Ten air pads of a measuring machine are sprung against rigid ones, and the adjusting screw of each holds a stack of disc springs behind the pad's 10 mm pivot ball. Measured from the running face, the ball's centre is at 18.6 mm, the holder's M16 × 1 thread runs from 21 to between 41 and 49, an 8 mm locknut follows, and in the tightest place a wall stands at 66, so that a tool can only come from the side. The springs are 10 mm across with a 5.2 mm bore, and the ball sits in that bore. One stack is 2.25 high when free and 1.7 when set; the other is 3.5 and 3.15 and presses with 920 N. A sleeve of 11.9 mm bore, from 13 to 22, grips the screw's end. 600 a year.

One screw must serve both spring stacks, so its cup is sized for the taller. It is 10.2 wide and 7.5 deep with a flat floor. The ball's centre stands 4.3 below the springs. With the tall stack set it lies at the cup's mouth, and with the short one 1.5 inside, so the cup guides the ball in both cases.

The springs rest flat on the floor and hardly move. The ball passes its load to the springs alone and at most leans lightly on the cup's wall, so C45 can stay soft, and it is turned from bar and blackened.

A driver has no room in front of the wall, so the end is a hexagon 12 across and 4 high for a flat spanner. The round part is 40 long and ends level with the locknut on the 49 holder, which leaves the whole hexagon free. The screw then ends at 61, or with the tall stack at 62.5, which is 3.5 mm from the wall. The first 5 mm are turned to 12 for the sleeve.

CAD program (OpenSCAD, mm):

```openscad
// Spring screw. z = 0 is the cup's mouth, which lies 17.1 from the running face
// with the short stack set and 18.5 with the tall one; z points away from that face.

$fn = 96;
eps = 0.01;

LEAD_IN = 0.3;
SEAT_D = 12;
ADJUSTER_D = 16;
ADJUSTER_CHAMFER = 0.8;
ADJUSTER_NOSE = 5;
SPRING_SCREW_L = 44;
SPRING_CUP = [10.2, 7.5];  // diameter, depth
SPANNER_END = [12, 4];     // across flats, length; a spanner turns it where a wall stands behind

function adjuster_outline(length) =
    let (r = ADJUSTER_D / 2, nose = SEAT_D / 2, edge = ADJUSTER_CHAMFER)
    [
        [nose - LEAD_IN, 0],
        [nose, LEAD_IN],
        [nose, ADJUSTER_NOSE],
        [r - edge, ADJUSTER_NOSE],
        [r, ADJUSTER_NOSE + edge],
        [r, length - edge],
        [r - edge, length]
    ];

module hexagon(across, z0, z1) {
    translate([0, 0, z0])
        cylinder(d = across / cos(30), h = z1 - z0, $fn = 6);
}

// All that lies between an outline of [radius, z] and the z axis.
module turned(outline) {
    rotate_extrude()
        polygon(concat(outline, [[0, outline[len(outline) - 1][1]], [0, outline[0][1]]]));
}

shoulder = SPRING_SCREW_L - SPANNER_END[1];

difference() {
    union() {
        turned(adjuster_outline(shoulder));
        hexagon(SPANNER_END[0], shoulder - eps, SPRING_SCREW_L);
    }
    translate([0, 0, -eps])
        cylinder(d = SPRING_CUP[0], h = SPRING_CUP[1] + eps);
}
```
